- Drives the nut of a bed actuator, and must hold the bed with the power off.
- Datum: middle plane of the gear wheel, on the axis; positive toward the rod.
- Hub of the wheel: 10.5 mm bore, −10 to 20.5 mm, with a 3 x 3 x 16 mm key centred at 6 mm. The push goes into its front face.
- Bearing: 10 mm bore, −10 to −24 mm, held by an M10 x 1 nut 5 mm thick.
- Drive nut: acetal, 30 mm long, Tr12 x 2. Its rear face travels from 33 to 233 mm and may overrun by 3 mm at the rear and 2 mm in front.
- At the front end: a guide ring, 9.1 mm bore and 7 mm long, held by a washer and an M5 x 10 screw. It is also the nut's front stop.
- All of it in front runs inside a 19 mm bore.
- Push 2,000 N, 3,000 N in a jam; torque 1.8 N m.
- 30,000 a year.

Holding comes from the thread: a 2 mm lead on an 11 mm pitch diameter climbs at 3.3°, well under the friction angle of about 5.9° for greased acetal.

C45 turns well and is strong enough. With the nut far out, 212 mm stand in compression; the 9.5 mm root buckles at about 18 kN. The thinnest place under the push, a 9.3 mm relief behind the thread, sees 44 MPa at 3,000 N.

A 12 mm collar pushes on the hub at 20.5 mm. It bears on about 18 mm², allowing for the keyway, so 165 MPa in a jam, which steel on steel takes. The seat behind it is 10.47 mm, a sliding fit, and the bearing journal js6.

The thread ends at 265 mm, 2 mm past the nut's last position. A 9 mm tip carries the ring, tapped M5 for 11 mm. The flanks are polished after cutting, to spare the soft nut.

CAD program (build123d, mm):

```python
"""Lead screw."""

import math
from build123d import *

STROKE = 200
FRONT_OVERRUN, REAR_OVERRUN = 2, 3  # from each limit switch to its hard stop
PLUG_STOP_AT = 30
SCREW_D, LEAD, SCREW_ROOT_D, FLANK, GROOVE_TIP = 12, 2, 9.5, 15, 0.65
NUT_AT = PLUG_STOP_AT + REAR_OVERRUN
NUT_LENGTH = 30
COLLAR_AT, RELIEF_AT, THREAD_AT = 20.5, 25, 30
THREAD_END_AT = NUT_AT + NUT_LENGTH + STROKE + FRONT_OVERRUN
TIP_D = 9
TIP_LENGTH = 7
TIP_TAP = 5
TIP_TAP_DEPTH = 11
HUB_BORE = 10.5
SEAT_D = HUB_BORE - 0.03
KEY = 3
KEY_LENGTH = 16
KEY_AT = 6
KEYSEAT = 1.8
BEARING_BORE = 10
BEARING_Y = 10
TAIL_Y = 30


def half_section(*points):
    """(r, z) points of a turned shape, in the plane XZ."""
    with BuildSketch(Plane.XZ) as section:
        Polygon(*points, align=None)
    return section.sketch


def thread_turn(bottom_r, open_r, tip, flank, lead):
    """One right-hand turn of a thread's groove, from +X at z = 0."""
    mouth = tip + 2 * abs(open_r - bottom_r) * math.tan(math.radians(flank))
    with BuildPart() as turn:
        with BuildSketch(Plane.XZ):
            Polygon((bottom_r, -tip / 2), (open_r, -mouth / 2), (open_r, mouth / 2), (bottom_r, tip / 2), align=None)
        with BuildLine():
            Helix(lead, lead, bottom_r)
        sweep(is_frenet=True)
    return turn.part


r, root, seat, journal, tip = SCREW_D / 2, SCREW_ROOT_D / 2 - 0.1, SEAT_D / 2, BEARING_BORE / 2, TIP_D / 2
end = THREAD_END_AT + TIP_LENGTH
groove = thread_turn(SCREW_ROOT_D / 2, r + 0.3, GROOVE_TIP, FLANK, LEAD)
with BuildPart() as thread:
    revolve(half_section((0, THREAD_AT), (r, THREAD_AT), (r, THREAD_END_AT - 1), (r - 1, THREAD_END_AT), (0, THREAD_END_AT)), Axis.Z)
    with Locations(*[(0, 0, THREAD_AT + (k - 2) * LEAD) for k in range(round((THREAD_END_AT - THREAD_AT) / LEAD) + 3)]):
        add(groove, mode=Mode.SUBTRACT)
with BuildPart() as screw:
    revolve(half_section((0, -TAIL_Y), (journal - 0.8, -TAIL_Y), (journal, -TAIL_Y + 0.8), (journal, -BEARING_Y + 0.5), (seat, -BEARING_Y + 1.5), (seat, COLLAR_AT),
                         (r, COLLAR_AT), (r, RELIEF_AT), (root, RELIEF_AT), (root, THREAD_AT), (0, THREAD_AT)), Axis.Z)
    with BuildSketch(Plane.XZ.offset(KEYSEAT - seat)):
        with Locations((0, KEY_AT)):
            SlotOverall(KEY_LENGTH, KEY, rotation=90)
    extrude(amount=-KEY, mode=Mode.SUBTRACT)
    add(thread.part)
    revolve(half_section((0, THREAD_END_AT), (tip, THREAD_END_AT), (tip, end - 0.4), (tip - 0.4, end), (0, end)), Axis.Z)
    revolve(half_section((0, end), (TIP_TAP / 2, end), (TIP_TAP / 2, end - TIP_TAP_DEPTH), (2.1, end - TIP_TAP_DEPTH), (2.1, end - TIP_TAP_DEPTH - 3),
                         (0, end - TIP_TAP_DEPTH - 4.26)), Axis.Z, mode=Mode.SUBTRACT)

result = screw.part
```
